- Removable lower front panel of a robot's console. It carries a battery gauge, a pump switch, a key switch and a sensor housing.
- Zero: the deck's top, on the centre-line.
- The console is 354 mm wide, and its face leans back from height 219.
- Fixing points for M5: x ±167.5, heights 35 and 207. Behind lies a foam gasket, held to 2 mm by spacers.
- Gauge and switch snap into openings of 30 × 20 mm at x ±91, height 148.
- Key switch: 22 mm barrel with an anti-turn lug, at height 165.
- Sensor housing: 3.5 mm screws from behind at x ±21, heights 32 and 88; its leads pass a 20 mm grommet at height 73.
- Two stiffening strips, 300 mm long and 18 deep, are welded on behind at heights 24 and 196.
- Splashed. 50 a year.

The panel comes off for every look at the wiring, so it is a flat, light plate: 2.28 mm 5052 aluminium, laser-cut. The alloy welds well, which the strips need, and powder coat covers both afterwards.

The size is 354 × 218 mm. It stops 0.6 mm above the deck and 0.3 mm below the knee, so it never jams. The four fixing holes are 6 mm for M5, to take up the spread of a welded console.

The gasket pushes back between fixings that are 335 mm apart. The strips resist that along the two long edges, so the plate itself needn't be thicker.

The key switch's hole is 22.3 mm with a 3.2 mm notch, so that turning the key can't turn the switch. Gauge and switch have plain 30 × 20 mm windows. The housing is screwed on from behind through 4 mm holes, so none of its own screw heads is exposed to the weather.

The model, in CadQuery:

```python
"""Switch panel. y is the height above the floor, with the deck's top at 208; z = 0 is the panel's back."""

import cadquery as cq

SIDES = (-1, 1)
THIN = 1.52
PANEL = 2.28
DECK_TOP = 208
CONSOLE_HALF = 177
KNEE_Z = 427
CONSOLE_IN = CONSOLE_HALF - THIN
RAIL = 15.875
RAIL_X = CONSOLE_IN - RAIL / 2
LOWER_RAIL, LOWER_MID = (188, 86, 55), 329  # length; half the distance of the panel's screws and of the side's
LOWER_PANEL = (DECK_TOP + 0.6, KNEE_Z - 0.3)
FITTING_X, FITTING_Z, FITTING_HOLE, KEY_Z, PANEL_HOLE = 91, 356, (30, 20), 373, 22.3
KEY_NOTCH = (3.2, 24.1)  # IEC 60947-5-1: its width, and the hole's size across it
POD_Z = (231, 305)
POD_H = POD_Z[1] - POD_Z[0]
POD_SCREWS = [(a * 21, z) for a in SIDES for z in (9, POD_H - 9)]
POD_LEAD_Z = 281
POD_HOLE = 20

LOWER_SCREWS = [(a * RAIL_X, LOWER_MID + b * LOWER_RAIL[1]) for a in SIDES for b in SIDES]

windows = (
    cq.Workplane("XY")
    .pushPoints([(s * FITTING_X, FITTING_Z) for s in SIDES])
    .rect(*FITTING_HOLE)
    .extrude(PANEL)
    .edges("|Z")
    .fillet(0.5)
)

# For 22 mm panel devices, with the notch that keeps each from turning.
notch_height = KEY_NOTCH[1] - PANEL_HOLE / 2

result = (
    cq.Workplane("XY")
    .box(2 * CONSOLE_HALF, LOWER_PANEL[1] - LOWER_PANEL[0], PANEL, centered=(True, False, False))
    .translate((0, LOWER_PANEL[0], 0))
    .edges("|Z")
    .fillet(2)
    .cut(windows)
    .faces(">Z")
    .workplane(origin=(0, 0, 0))
    .pushPoints(LOWER_SCREWS)
    .hole(6)
    .pushPoints([(0, KEY_Z)])
    .hole(PANEL_HOLE)
    .pushPoints([(0, KEY_Z + notch_height / 2)])
    .rect(KEY_NOTCH[0], notch_height)
    .cutThruAll()
    .pushPoints([(x, POD_Z[0] + z) for x, z in POD_SCREWS])
    .hole(4)
    .pushPoints([(0, POD_LEAD_Z)])
    .hole(POD_HOLE)  # the leads of camera, radar and aerial
)
```
